- Function: the fixed axle on which two suspension arms of a mobile robot swing, side by side. One pin each side, 400 a year.
- Datum: the end face of a steel cross tube, 38.1 mm outside and 32.1 inside, which carries the pin; distances run outward.
- The arms must start 3 mm out, clear of the tube's end.
- The arms run on bronze bushes with a 25 mm bore. Bushes and shim stack to 75.0 mm and must turn freely.
- A washer, 40 mm across with a 10.5 mm hole and 2.5 thick, keeps them on. It must come off for service.
- Loads: the drive wheel pushes up with 840 N at 101 mm, and a castor with 590 N at 41 mm. Double both for bumps.
- Motion: a few degrees, often. Splash water.

Bending at the root decides the pin. There, 3 mm outside the tube, the moment is 840 × 98 + 590 × 38 = 105 N m. A 25 mm journal has 69 MPa, or about 140 with bumps doubled. S355 takes that and welds to the tube without special care.

It is turned from a slug. The journal is 24.96 mm, for running play in the bushes, and 75.3 long, so that the washer closes on the pin and leaves the stack 0.3 mm free.

A 3 mm collar, 37.7 across, butts on the tube's end and holds the arms clear of it. Behind it a 31.7 mm spigot goes 30 mm into the bore and centres the pin for welding. With 0.4 mm of play it carries no moment, so the weld round the collar takes it all: 840 × 101 + 590 × 41 = 109 N m. Fused through the tube's 3 mm wall, the weld has 40 MPa, or 81 with bumps doubled, which S355 takes. As drawn, though, collar and tube meet with square edges, and a weld from outside can't be relied on to go through. The tube's end must be bevelled 2 mm at 45° before the pin is welded in, so that the weld reaches the spigot. The spigot is bored out to 22 mm to save weight.

The outer end has an M10 thread 21 mm deep for the washer's screw.

The part in build123d (millimetres):

```python
"""Pivot pin. Welded into the pivot tube. z runs outward from the collar's outer face, 3 mm outside the tube's end."""

from build123d import *

PITCH = {3: 0.5, 4: 0.7, 5: 0.8, 6: 1, 8: 1.25, 10: 1.5}
GAP = 0.3
ARM_W = 35
PIN_D, PIN_PLAY, PIN_COLLAR, PIN_SPIGOT, PIN_THREAD, PIN_HOLLOW = 25, 0.04, (37.7, 3), (31.7, 30), 21, (22, 26)
BUSH_FLANGE = (39, 3.5)
CASTOR_BUSH_L = 32
SHIM = (35, 25, 1)
PIN_L = ARM_W + 2 * BUSH_FLANGE[1] + SHIM[2] + CASTOR_BUSH_L + GAP
LOW, HIGH = (Align.CENTER, Align.CENTER, Align.MIN), (Align.CENTER, Align.CENTER, Align.MAX)


def tapped_hole(d, depth):
    """A blind thread, with the tap drill running on three pitches further."""
    Cylinder(d / 2, depth, align=HIGH, mode=Mode.SUBTRACT)
    Cylinder(round(d - PITCH[d], 1) / 2, depth + 3 * PITCH[d], align=HIGH, mode=Mode.SUBTRACT)


(collar_d, collar_t), (spigot_d, spigot_l) = PIN_COLLAR, PIN_SPIGOT
with BuildPart() as pin:
    Cylinder(spigot_d / 2, collar_t + spigot_l, align=HIGH)
    Cylinder(collar_d / 2, collar_t, align=HIGH)
    Cylinder((PIN_D - PIN_PLAY) / 2, PIN_L, align=LOW)
    ends = pin.edges().group_by(Axis.Z)
    chamfer(ends[0] + ends[-1], 1)
    with Locations((0, 0, PIN_L)):
        tapped_hole(10, PIN_THREAD)
    with Locations((0, 0, -collar_t - spigot_l)):
        Cylinder(PIN_HOLLOW[0] / 2, PIN_HOLLOW[1], align=LOW, mode=Mode.SUBTRACT)

result = pin.part
```
